The steering handle of a warehouse truck swings on a fixed cross pin. Each end of the pin needs a cover that also keeps the handle from wandering sideways.

- Datum: the pin's end face. The pin is 16 mm across, with an M6 thread in its end.
- The handle's round foot is 76 across and ends 1 mm short of that face. It swings through 80° while pin and cover stand still.
- Side push from the handle: up to 400 N, now and then.
- Hands and clothes brush past, so nothing sharp may stand out. Keep within 12 mm of the datum.
- No greasing. Indoors.
- 600 a year.

The foot may rub on the cover without grease, so I choose acetal. At 600 a year a round piece is turned from rod, with no mould to pay for.

It is a disc of 70 mm, just inside the foot's 76, and 8 thick. A 6 mm radius on the outer rim leaves nothing to catch a sleeve. It seats on the pin's end, which leaves the handle its 1 mm of play.

The middle has a 9 mm hole through a 3 mm web, under a recess 16 across and 5 deep. The hole takes a steel collar, so the screw clamps metal and the plastic doesn't creep; the low screw head stays below the surface. A push of 400 N shears the web round the collar's 15 mm flange at 400 / (π x 15 x 3), or about 3 MPa.

CAD program (build123d, mm):

```python
"""Hinge cap."""

from functools import cache
from build123d import *

CLEAR = {3: 3.4, 4: 4.5, 5: 5.5, 6: 6.6, 8: 9, 10: 11, 12: 13.5, 16: 17.5, 20: 22}
FOOT_R = 38


def outline(*corners):
    """A closed outline through corners (u, v) or (u, v, radius)."""
    with BuildSketch() as sketch:
        Polygon(*[corner[:2] for corner in corners], align=None)
        for u, v, radius in (corner for corner in corners if len(corner) > 2):
            fillet(sketch.vertices().sort_by_distance((u, v, 0))[0], radius)
    return sketch.sketch


def turned(*profile):
    """Revolves a half section of (radius, z) corners about z."""
    with BuildSketch(Plane.XZ) as half:
        add(outline(*profile))
    revolve(half.sketch, Axis.Z)


@cache
def make_hinge_cap():
    with BuildPart() as cap:
        turned((CLEAR[8] / 2, 0), (FOOT_R - 3, 0), (FOOT_R - 3, 8, 6), (8, 8), (8, 3), (CLEAR[8] / 2, 3))
    return cap.part


result = make_hinge_cap()
```
